The coater's right side wall has a service opening over the electronics, and it needs a cover that lies flush and comes off with a hand tool.

Coordinates are (y,z) from the chamber's axis and the bench, in mm. The opening's corners are (62.6,266.6), (-209.6,266.6), (-268.7,134), (-226.8,61.4) and (62.6,61.4), each rounded R5.6. A frame behind it gives a seat 2 mm under the wall's outer face and reaches about 14 mm into the opening all round. It holds M3 nuts at (55,259), (-204.7,259), (-260.2,134.4), (-222.4,69) and (55,69).

The power supply's 230 V terminals lie about 60 mm behind the cover, so it must be earthed with the case. The cover carries no load beyond a hand leaning on it. It should match the white coated case, and nothing may stand proud to catch a sleeve. We build 30 machines a year.

The seat lies 2 mm back, so a flat 2 mm sheet of DC01 comes flush without a fold. It is laser cut, its edges are brushed, and it is powder coated like the case around it, but for the five countersinks.

The outline stays 0.6 mm inside the opening on every side. That takes up the coating on both edges and some error in the welded wall. The corners are R5, which keeps the gap even round them.

Five M3 countersunk screws hold it at the nuts. Their heads need a cone Ø6.7 at the surface, narrowing to the Ø3.4 clearance hole over 1.7 mm, which just fits in the sheet. Pan heads would stand proud.

The screws also earth the cover, which has no lead of its own. Powder in the countersinks would part it from them, and a 230 V core that came loose behind it could make it live. So all five Ø6.7 cones are masked from the powder, and the frame's designer is asked to have the nuts' five M3 threads plugged while the case is coated. The screws then join bare metal to the welded frame. A smear of petroleum jelly under each head keeps the bare steel from rust. From the cover to the mains inlet's earth pin there may be 0.1 ohm at most, which is to be measured on each machine.

There are no stiffening folds. The frame backs the sheet along its whole edge, and the screws sit at the corners where a flat sheet would lift first.

The part in build123d (millimetres):

```python
"""Right hatch, drawn flat: x and y here are the brief's y and z, and the outer face lies up, on z = 0."""

import math
from build123d import *

def sin(degrees):
    return math.sin(math.radians(degrees))


def cos(degrees):
    return math.cos(math.radians(degrees))


def tan(degrees):
    return math.tan(math.radians(degrees))


def polar(radius, angle, centre=(0, 0)):
    return (centre[0] + radius * cos(angle), centre[1] + radius * sin(angle))


CLEAR = {2.5: 2.9, 3: 3.4, 4: 4.5, 5: 5.5, 6: 6.6, 8: 9, 10: 11}
SLOPE = 24
CHIN = 30
SHEET = 2
HATCH_BACK, HATCH_TOP, HATCH_BOTTOM, HATCH_NOSE, HATCH_R = 62, 266, 62, (-268, 134), 5
HATCH_SCREW_IN = 7


def outline(points, plane=Plane.XY):
    """A polygon on a plane; a third number rounds that corner."""
    plain = [p[:2] for p in points]
    clockwise = sum(a[0] * b[1] - a[1] * b[0] for a, b in zip(plain, plain[1:] + plain[:1])) < 0
    with BuildSketch(plane) as sketch:
        Polygon(*(plain[::-1] if clockwise else plain), align=None)
        for u, v, radius in (p for p in points if len(p) == 3 and p[2]):
            fillet(sketch.vertices().sort_by_distance((u, v, 0))[0], radius)
    return sketch.sketch


def rounded(points, radius):
    return [(*p, radius) for p in points]


def countersink(d, depth):
    """For ISO 10642 screws, at the current locations."""
    CounterSinkHole(CLEAR[d] / 2, 1.12 * d, depth, counter_sink_angle=90)


def hatch_line(inset):
    """The hatch's five corners as (y, z), so far inside its edge; its front follows the case's."""
    y, z = polar(inset / cos((SLOPE + CHIN) / 2), (CHIN - SLOPE) / 2, HATCH_NOSE)
    back, top, bottom = HATCH_BACK - inset, HATCH_TOP - inset, HATCH_BOTTOM + inset
    return [(back, top), (y + (top - z) * tan(SLOPE), top), (y, z), (y + (z - bottom) * tan(CHIN), bottom), (back, bottom)]


HATCH_SCREWS = hatch_line(HATCH_SCREW_IN)

with BuildPart() as hatch:
    extrude(outline(rounded(hatch_line(0), HATCH_R)), -SHEET)
    with Locations(*HATCH_SCREWS):
        countersink(3, SHEET)  # masked from the powder: the screws earth the hatch

result = hatch.part
```
